Design the right-hand mounting ear of a 3U rack unit, 2,000 a year. Rails carry the unit's weight. The ear ties it to the rack post when someone pulls a drawer out with 100 N; assume that one ear takes it all.

Datum in mm: x from the unit's middle, y rearward from the post's face, z up from the unit's underside.

- Post: M6 holes at x = 232.55, z = 20.55, 49.125 and 109.45. The face spans 482.6 over both ears (IEC 60297).
- Unit's side wall: inner face x = 216.3, 1.2 thick, starting at y = 5. Countersunk M3 holes at y = 15, z = 13, 41, 89 and 117.
- Unit's floor is z = 0 to 1.2, bent up into the side wall with an inside radius of 1.2; its top is z = 128.8 to 130.
- Drawers slide past at x = 212.
- A shelf, z = 64.4 to 65.6, reaches out to x = 216.1 from y = 6.5 rearward.
- The rail's hook needs an opening 35 high, centred on z = 65, out to x = 221.3.
- It is visible from the front of an indoor rack.

The ear joins a post face to a wall at right angles, so it is an angle of 2 mm DC01 steel, laser cut, bent once and painted. The leg lies inside the wall, where it leaves 2.3 mm to the drawers. Its four M3 holes are tapped straight into the sheet: 2 mm gives four turns.

The hook's opening weakens the bend. With 100 N at the post screws, 15.3 mm from the bend, and 91 mm of height left, the stress is 1,530 / (91 x 2² / 6) = 25 MPa. That is low for this steel. Four V-shaped darts pressed across the bend stiffen it further. Their crests reach back to y = 4.1 along the leg, and the side wall starts at y = 5, which leaves a gap of 0.9 mm. Darts that reached 1 mm further would foul its front edge by 0.1 mm.

The slots for the M6 screws are 10 x 7.2 mm, wider than high, to take up the spread between posts. A notch in the leg, 2.35 mm high, lets the 1.2 mm shelf through and supports its front corner from below. The outer corners are rounded to 4.5 mm.

CAD program (OpenSCAD, mm):

```openscad
// Right ear. Here y counts from the ear's front face, 2 mm in front of the post's face.

$fn = 96;

WIDTH = 435;
HEIGHT = 130;
SHEET = 1.2;
OUT_X = WIDTH / 2;
IN_X = OUT_X - SHEET;
MID_Z = HEIGHT / 2;
SHELF_Z = MID_Z + SHEET / 2;  // upper face
RACK_SPAN = 482.6;
RACK_COLUMNS = 465.1;
RACK_3U = 133.35;
RACK_HOLE_ZS = [for (z = [22.225, 50.8, 111.125]) z - (RACK_3U - HEIGHT) / 2];
RACK_SLOT = [10, 7.2];
EAR_T = 2;
EAR_BEND_R = 1;
EAR_CORNER_R = 4.5;
EAR_LEG = 28;
EAR_LEG_X = IN_X - EAR_T;
EAR_Z = [0.6, 129.8];
EAR_LEG_Z = [2.6, 128.6];
EAR_HOOK_SLOT = 35;
EAR_SLOT_X = 221.3;
EAR_NOTCH_Y = [8, EAR_LEG];
EAR_NOTCH_Z = [SHELF_Z - SHEET - 0.15, SHELF_Z + 1];  // carries the shelf's front corner
DART_X = 221;  // where their vees run out in the face; at 222 their crests would foul the side wall
DART_ZS = [-49, -33, 33, 49];
DART_WEDGE = 6;  // the three-cornered bar that presses one; the darts come out wider
EAR_SCREW_Y = 17;
EAR_SCREW_ZS = [-52, -24, 24, 52];
eps = 0.01;

function span(pair) = pair[1] - pair[0];
function about(centre, size) = [centre - size / 2, centre + size / 2];

module block(xs, ys, zs) {
    translate([xs[0], ys[0], zs[0]])
        cube([span(xs), span(ys), span(zs)]);
}

// Extrudes a profile drawn in x and z from y0 to y1.
module facing_front(y0, y1) {
    translate([0, y1, 0])
        rotate([90, 0, 0])
            linear_extrude(y1 - y0)
                children();
}

module bend(r) {
    offset(r = r)
        translate([IN_X + EAR_BEND_R, EAR_T + EAR_BEND_R])
            square(EAR_LEG);
}

module ear_outline() {
    hull() {
        translate([EAR_LEG_X - eps, EAR_Z[0]])
            square([EAR_T, span(EAR_Z)]);
        for (z = [EAR_Z[0] + EAR_CORNER_R, EAR_Z[1] - EAR_CORNER_R])
            translate([RACK_SPAN / 2 - EAR_CORNER_R, z])
                circle(EAR_CORNER_R);
    }
}

module ear_angle() {
    intersection() {
        translate([0, 0, EAR_Z[0] - eps])
            linear_extrude(span(EAR_Z) + 2 * eps)
                difference() {
                    bend(EAR_BEND_R + EAR_T);
                    bend(EAR_BEND_R);
                }
        facing_front(-eps, EAR_LEG)
            ear_outline();
    }
}

// Three-cornered bars across the bend, with rounded edges.
module wedges(grown) {
    for (z = DART_ZS)
        translate([DART_X, 0, MID_Z + z])
            rotate([90, 0, 225])
                linear_extrude(6 * DART_WEDGE, center = true)
                    translate([DART_WEDGE, 0])
                        offset(r = EAR_BEND_R + grown)
                            rotate(180)
                                circle(DART_WEDGE - 2 * EAR_BEND_R, $fn = 3);
}

// Four V-shaped gussets, pressed in across the bend.
module ear_darts() {
    intersection() {
        wedges(EAR_T);
        block([IN_X - eps, RACK_SPAN / 2], [EAR_T - eps, EAR_LEG], EAR_Z);
    }
}

// The right ear without its darts, hook slot and tapped holes.
module plain_ear() {
    difference() {
        ear_angle();
        for (zs = [[0, EAR_LEG_Z[0]], [EAR_LEG_Z[1], HEIGHT]])
            block([EAR_LEG_X - eps, OUT_X + 0.3], [-eps, EAR_LEG + eps], zs);
        block([EAR_LEG_X - eps, IN_X + eps], EAR_NOTCH_Y + [0, eps], EAR_NOTCH_Z);
        facing_front(-eps, EAR_T + eps)
            for (z = RACK_HOLE_ZS)
                hull()
                    for (s = [1, -1])
                        translate([RACK_COLUMNS / 2 + s * (RACK_SLOT[0] - RACK_SLOT[1]) / 2, z])
                            circle(d = RACK_SLOT[1]);
    }
}

difference() {
    union() {
        plain_ear();
        ear_darts();
    }
    wedges(0);
    block([EAR_LEG_X - eps, EAR_SLOT_X], [-eps, 2 * EAR_T], about(MID_Z, EAR_HOOK_SLOT));  // for the rail's hook
    for (z = EAR_SCREW_ZS)
        translate([EAR_LEG_X - eps, EAR_SCREW_Y, MID_Z + z])
            rotate([0, 90, 0])
                cylinder(d = 3, h = EAR_T + 2 * eps);
}
```
